This is the front length of a lens shade's two-part slide. Datum is the lock rod's axis, at the joint with the folding rear length.

- Front end: the front frame is held by two M3 screws, 15 mm either side.
- Guide: both lengths run through it. It is 30.4 mm long, with a 5.1 mm gap at the sides and an 8.7 mm slot for a central spine. When the shade is folded, the guide must stand wholly on this length.
- Joint: an M2.5 rod enters 4.5 mm on the axis. A 2 mm hinge pin, fast in the rear length, lies 6.2 mm above the axis and 3.1 mm past the joint, in a fork 3.9 mm wide that also holds a 0.5 mm washer. The rear length's side ribs are cut down to 0.04 mm below the axis for 2.1 mm.

A knock brings 3.85 N·m of bending or twist. We make 3,000 a year and can afford one die for the slide.

Both lengths pass the same guide, so one aluminium extrusion in 6061-T6 serves for both. It is then milled and black anodised. The section is 5 mm high at the side ribs, with an 8.6 mm spine, which leaves 0.1 mm of play in each gap. The length is 30.4 mm, exactly the guide's.

At the joint the spine's top stays 9.2 mm above the axis for 7 mm, to root a tongue for the hinge. The tongue is 3.4 mm thick, the fork less the washer, and its hole is reamed to 2.03 mm so that it turns on the pin.

The side ribs run on 2 mm past the joint and lap over the rear length's. In twist one lap takes 3,850/15 = 257 N and the hinge pin as much the other way, which spares the tongue from being wrung in its fork. The thread is loaded in bending: if the front frame's top is knocked back, the joint opens below and the rod pulls with 3,850/6.2 = 621 N. Over 4.5 mm of thread, half of it counted as metal, that is 621/(π × 2.5 × 4.5/2) = 35 MPa of shear, which 6061-T6 bears easily. The M2.5 hole is tapped 8 mm deep and countersunk to lead the rod in.

CAD program (CadQuery, mm):

```python
"""Fixed track."""

from math import radians, tan
import cadquery as cq

M3 = 3
M25 = 2.5
PITCH = {M3: 0.5, M25: 0.45}
ROOT_R = 0.6
SEAT_H = 4.5
RAIL_W = 36
RAIL_T = 5
SPINE_W = 8.6
NOSE_END = 26
RAIL_EDGE, RIB_X = 1.8, 15
SPINE_TOP = 4.9
LEAD_IN, RAIL_WEB, TROUGH_X = 0.3, 1.5, 12
PIN_Y = 6.2
KNUCKLE_R = 3
KNUCKLE_GAP = 0.1
KNUCKLE_L = 7
TONGUE_HOLE = 2.03
TONGUE_L = 5.3
TONGUE_Y = 4
FORK_W = 3.9
WASHER = (2.2, 5, 0.5)
LAP_L = 2
TAP_DEPTH, DRILL_DEPTH, COUNTERSINK = 8, 10, 2.8
PIN_Z, TONGUE_X = KNUCKLE_R + KNUCKLE_GAP, (-FORK_W / 2, FORK_W / 2 - WASHER[2])
TRACK_L = NOSE_END + SEAT_H - KNUCKLE_GAP


def span(x0, x1, y0, y1):
    """A rectangle between two x and two y."""
    return cq.Sketch().push([((x0 + x1) / 2, (y0 + y1) / 2)]).rect(x1 - x0, y1 - y0)


def blind_hole(plane, diameter, depth):
    """A drilled hole with its point, into the plane."""
    radius = diameter / 2
    hole = (
        cq.Workplane("XZ")
        .polyline([(0, 0), (0, -depth - radius * tan(radians(31))), (radius, -depth), (radius, 0)])
        .close()
        .revolve(360, (0, 0, 0), (0, 1, 0))
    )
    return cq.Workplane(obj=hole.val().moved(plane.location))


def tapped_hole(plane, size, tapped, drilled):
    thread = cq.Workplane(plane).circle(size / 2).extrude(-tapped)
    return blind_hole(plane, size - PITCH[size], drilled).union(thread)


def rail_section():
    """The extrusion's outline: web, spine and two side ribs. The ribs' tops and the spine's sides are milled."""
    low, web, top, half, spine = -RAIL_T / 2, RAIL_WEB - RAIL_T / 2, RAIL_T / 2, RAIL_W / 2, SPINE_W / 2
    right = [(half - RAIL_EDGE, low), (half, low + RAIL_EDGE), (half, top - RAIL_EDGE), (half - RAIL_EDGE, top), (TROUGH_X, top),
             (TROUGH_X, web + ROOT_R), (TROUGH_X - ROOT_R, web), (spine + ROOT_R, web), (spine, web + ROOT_R), (spine, PIN_Y + KNUCKLE_R)]
    return right + [(-x, y) for x, y in right[::-1]]


def rail_length(length, knuckle, way):
    """A length of rail from the joint, its spine cut down behind the knuckle and both side ribs tapped at the far end."""
    rail = (
        cq.Workplane("XY")
        .polyline(rail_section())
        .close()
        .extrude(way * length)
        .edges(cq.selectors.NearestToPointSelector((0, -RAIL_T, 0)))
        .chamfer(LEAD_IN)
    )
    rail = rail.cut(
        cq.Workplane("XY", origin=(0, 0, way * knuckle))
        .placeSketch(span(-SPINE_W, SPINE_W, SPINE_TOP, 2 * PIN_Y))
        .extrude(way * length)
    )
    for x in (-RIB_X, RIB_X):
        end = cq.Plane(origin=(x, 0, way * length), xDir=(1, 0, 0), normal=(0, 0, way))
        rail = rail.cut(tapped_hole(end, M3, TAP_DEPTH, DRILL_DEPTH))
    return rail


tongue = cq.Workplane("XY").placeSketch(span(*TONGUE_X, TONGUE_Y, PIN_Y + KNUCKLE_R)).extrude(TONGUE_L)

laps = (
    cq.Workplane("XY")
    .polyline(rail_section())
    .close()
    .extrude(LAP_L)
    .intersect(cq.Workplane("XY").placeSketch(span(TROUGH_X - 1, RAIL_W, 0, RAIL_T)).extrude(LAP_L))
    .mirror("YZ", union=True)
)

hinge = cq.Workplane("YZ", origin=(0, PIN_Y, PIN_Z)).circle(TONGUE_HOLE / 2).extrude(SPINE_W, both=True)

track = (
    rail_length(TRACK_L, KNUCKLE_L, -1)
    .union(tongue)
    .union(laps)
    .cut(tapped_hole(cq.Plane.XY(), M25, TAP_DEPTH, DRILL_DEPTH))
    .cut(blind_hole(cq.Plane.XY(origin=(0, 0, 1)), COUNTERSINK, 1))
    .cut(hinge)
)

result = track
```
